Two of these carry the foot of a brick-built camera mast on a toy car's 1.6 mm circuit board. Take the origin midway between the part's two mast pins, on the board. The pins stand 8 to each side and enter from above, where a cross beam lies at height 7.8. They are 4.85 thick, with ribs up to 5.1, a 5.7 collar that reaches 0.75 down and sprung barbs that catch 7 below the top. The board has a 3.2 mm hole 16 behind the origin. Screw heads 3.8 across and 1.7 high stand 6.2 behind it and 7.8 to one side, left or right. A 2 N nudge, 77.5 above the board, is shared by the pair. Children will add bricks with holes at 8 mm pitch.

The pins lie in a row across the car and the board's hole lies behind them, with other screws in between. A T reaches all three points and passes the nearest screw head by 0.4.

It is an ABS moulding, 7.8 wide and high, with five holes at 8 pitch. Four are 4.9 across with 0.8 deep counterbores for the pins' collars and barbs. The last one, in the stem, is 3.3, so that an M3 screw's head finds a seat inside its counterbore.

Each part takes half the nudge, 77.5 N mm. Pushed backward, it pivots on the stem's end, 3.9 behind the screw, which then pulls with 20 N. Between the holes the two 1.1 side walls alone see 77.5 / 22 = 3.5 MPa.

Pockets 2.8 deep from both faces leave a 2.2 web, so the walls stay thin and sink little. The mould parts in the middle plane, and a band about it has no draft in the holes, where the pins grip.

The model, in CadQuery:

```python
"""T beam."""

from math import radians, tan
import cadquery as cq

DRAFT = 1
FINE_DRAFT = 0.6  # bricks and bores
PITCH, BRICK_W, BRICK_H = 8, 7.8, 7.8
BRICK_HOLE, BRICK_BORE_H = 4.9, 0.8
BRICK_BORE = 6
BRICK_WALL = 1.1
BRICK_POCKET = 2.8
BRICK_BARREL_D = 6.9
BRICK_SEAT, MOUTH_DRAFT = 5.8, 5  # in the holes, the band about the parting has no draft, so that they grip the pins; the short faces beyond it have more
STEM_HOLE = 3.3  # a T beam's last hole is narrow, to give the M3 screw's head a seat
STEM_START = 1  # the stem's inner round end lies within the cross bar


def row(count, pitch):
    """Places at even steps about zero."""
    return [(i - (count - 1) / 2) * pitch for i in range(count)]


BRICK_FACE = cq.Plane((0, 0, BRICK_H / 2), (1, 0, 0), (0, 0, -1))  # looks into the brick


def brick_hole(length, d=BRICK_HOLE):
    """The upper half of the room of a parallel hole along z through length, eased and counterbored at its end."""
    floor, bore = length / 2 - BRICK_BORE_H, BRICK_BORE / 2
    half = [
        (d / 2, BRICK_SEAT / 2),
        (d / 2 + (floor - BRICK_SEAT / 2) * tan(radians(MOUTH_DRAFT)), floor),
        (bore - BRICK_BORE_H * tan(radians(MOUTH_DRAFT)), floor),
        (bore, length / 2),
        (0, length / 2),
    ]
    return (
        cq.Workplane("XZ")
        .polyline([(0, 0), (d / 2, 0), *half])
        .close()
        .revolve(360, (0, 0), (0, 1))
    )


def bars(plane, width, height, draft):
    """The cross bar and the stem, as drafted slots."""
    cross = cq.Workplane(plane).slot2D(2 * PITCH + width, width, 90).extrude(height, taper=draft)
    stem = (
        cq.Workplane(plane)
        .center((2 * PITCH + STEM_START) / 2, 0)
        .slot2D(2 * PITCH - STEM_START + width, width)
        .extrude(height, taper=draft)
    )
    return cross.union(stem)


def make_t_beam():
    """The upper half of the brick, mirrored about its middle plane."""
    stem = [(i * PITCH, 0) for i in range(3)]
    holes = sorted({*[(0, y) for y in row(3, PITCH)], *stem})
    brick = bars(cq.Plane.XY(), BRICK_W, BRICK_H / 2, FINE_DRAFT)
    # a channel joins the counterbores; pockets lie between the holes
    brick = brick.cut(bars(BRICK_FACE, BRICK_W - 2 * BRICK_WALL, BRICK_POCKET, DRAFT))
    barrels = (
        cq.Workplane("XY")
        .pushPoints(holes)
        .circle(BRICK_BARREL_D / 2)
        .extrude(BRICK_H / 2 - BRICK_BORE_H, taper=DRAFT)
    )
    brick = brick.union(barrels)
    for x, y in holes:
        d = STEM_HOLE if (x, y) == stem[-1] else BRICK_HOLE
        brick = brick.cut(brick_hole(BRICK_H, d).translate((x, y, 0)))
    return brick.union(brick.mirror("XY"))


result = make_t_beam()
```
